- Connects six battery cells at one end of a pack: three in parallel, in series with the next three.
- The cells are 18.4 mm across, in a zigzag. From the first cell's centre, the others lie at (10, 17.3), (20, 0), (30, 17.3), (40, 0) and (50, 17.3) mm.
- Cells at (-10, 17.3) and (60, 0) belong to other groups and must stay at least 3 mm clear of it.
- The raised poles are the plus poles. They are 6.6 mm across and stand 1.2 mm above the rim of the can, which is the minus pole.
- It lies flat in a recess 2.2 mm deep, which runs from 5.8 mm below the lower row to 5.8 mm above the upper one.
- Up to 7.5 A, in a sealed case with no air flow.
- The cells must not be heated through.
- 360,000 a year.

The cells can't stand soldering, so the strap is spot welded. A thin strip of nickel silver takes that well, since it conducts poorly enough to heat at the weld. I choose 0.3 mm. The current crosses about 30 mm from one group of three to the other, over a width of 25 mm. That is some 1.2 milliohm, or under 0.1 W at 7.5 A.

The outline follows the zigzag: a parallelogram 49 mm long and 25.3 mm high, with ends that slant like the line between the rows. The edge passes 3.9 mm from the centres of its own end cells, so it covers their poles, and keeps 4.2 mm from the next cell's can. A rectangle over the same six cells would run onto the neighbours. The corners are rounded by 1 mm. It is one flat blank with no holes, so one stamping stroke makes it.

On the three cells that it meets at their plus poles, the strap passes only 1.2 mm over the can's rim. With nothing but the cell's thin sleeve between, a dent or a burr there could short the cells. So I ask the pack's designer for a self-adhesive ring of insulating paper on each of these three ends, 0.2 mm thick, 8 mm inside and 17.5 mm outside. It must be stuck on before the cells go into their holder, whose edge then covers part of their ends. The ring clears the pole by 0.7 mm all round and lies 1 mm below the strap, which therefore stays flat.

CAD program (CadQuery, mm):

```python
"""Cell strap. The origin is the middle of the pack of 21 cells, so the first cell's centre lies at (-100, -8.66); the face at z = 0 lies on the cells."""

import math
import cadquery as cq

CELLS = 21
CELL_PITCH = 20
STRAP_T = 0.3


def cell_at(k):
    """The cells stand in a zigzag of two rows; each three in turn are in parallel."""
    return (k - CELLS // 2) * CELL_PITCH / 2, (k % 2 - 0.5) * CELL_PITCH * math.sin(math.radians(60))


def strap_outline(count):
    """A strap over the first cells of the zigzag."""
    last = [cell_at(k)[0] for k in (count - 2, count - 1)][:: 1 if count % 2 == 0 else -1]
    low, high, slant = cell_at(0)[1] - 4, cell_at(1)[1] + 4, 2.3
    return [
        (cell_at(0)[0] - 4.5 - slant, low),
        (last[0] + 4.5 + slant * (-1) ** (count + 1), low),
        (last[1] + 4.5 + slant * (-1) ** count, high),
        (cell_at(1)[0] - 4.5 + slant, high),
    ]


strap = (
    cq.Workplane("XY")
    .polyline(strap_outline(6))
    .close()
    .extrude(STRAP_T)
    .edges("|Z")
    .fillet(1)
)

result = strap
```
